- Sits in the front end of a hollow motor shaft. It guides a thin rod on the axis and keeps the next gear shaft from rubbing on the motor shaft.
- Datum: the motor shaft's front face, which has a Ø3.5 hole, 3 deep. Gear teeth are cut round this end, with roots at Ø6.06.
- The next shaft's end face stands 0.7 ahead, Ø8.1 outside and Ø2.5 inside. It should keep about 0.25 of end play.
- Rod: Ø2 stainless, turning at 83 rpm.
- The motor shaft turns at 2,990 rpm, the next one at 498, the same way.
- Thrust is only the weight of a few light gears. Some grease is present.
- 3,000 a year.

Two steel shafts would otherwise meet at a speed difference of 2,490 rpm. At Ø5.5 that is 0.7 m/s, an easy duty for phosphor bronze under so little thrust. The bush is small and round throughout, so it is turned complete from bar.

The flange is 0.45 thick, which leaves 0.25 of the 0.7 gap as end play. Its Ø5.5 stays inside the tooth roots, so it cannot foul the planets that mesh there.

The stem is Ø3.52 and 2.5 long. It is pressed into the Ø3.5 hole with 0.02 of interference and stops on its flange before it reaches the bottom. A Ø2.1 bore guides the rod with 0.1 play.

The part in CadQuery (millimetres):

```python
"""Thrust bush."""

import cadquery as cq

BREAK = 0.2
PRESS = 0.02
FIRST_FACE = 4
FIRST_PLAY = 0.2
END_PLAY = 0.25  # of the next gear shaft, between this bush and the bearing at that shaft's front end
WASHER_T = 0.2
FIRST_Z = 33.4
FIRST_CARRIER_T = 2
SPLINE_L = 1.8
FIRST_GAP = FIRST_FACE + WASHER_T + FIRST_PLAY
FIRST_CARRIER_Z = FIRST_Z + FIRST_GAP
SUN_Z = FIRST_CARRIER_Z + FIRST_CARRIER_T - SPLINE_L
SHAFT_END_Z = 37.3
BUSH_D, BUSH_L, BUSH_BORE, BUSH_FLANGE_D = 3.5, 2.5, 2.1, 5.5

THRUST_T = SUN_Z - END_PLAY - SHAFT_END_Z

flange = cq.Workplane("XY").circle(BUSH_FLANGE_D / 2).extrude(THRUST_T)

bush = (
    cq.Workplane("XY")
    .circle((BUSH_D + PRESS) / 2)
    .extrude(-BUSH_L)
    .faces("<Z")
    .edges()
    .chamfer(BREAK)
    .union(flange)
    .faces(">Z")
    .workplane(origin=(0, 0, 0))
    .hole(BUSH_BORE)
    .faces(">Z")
    .edges(cq.selectors.RadiusNthSelector(0))
    .chamfer(BREAK)
)

result = bush
```
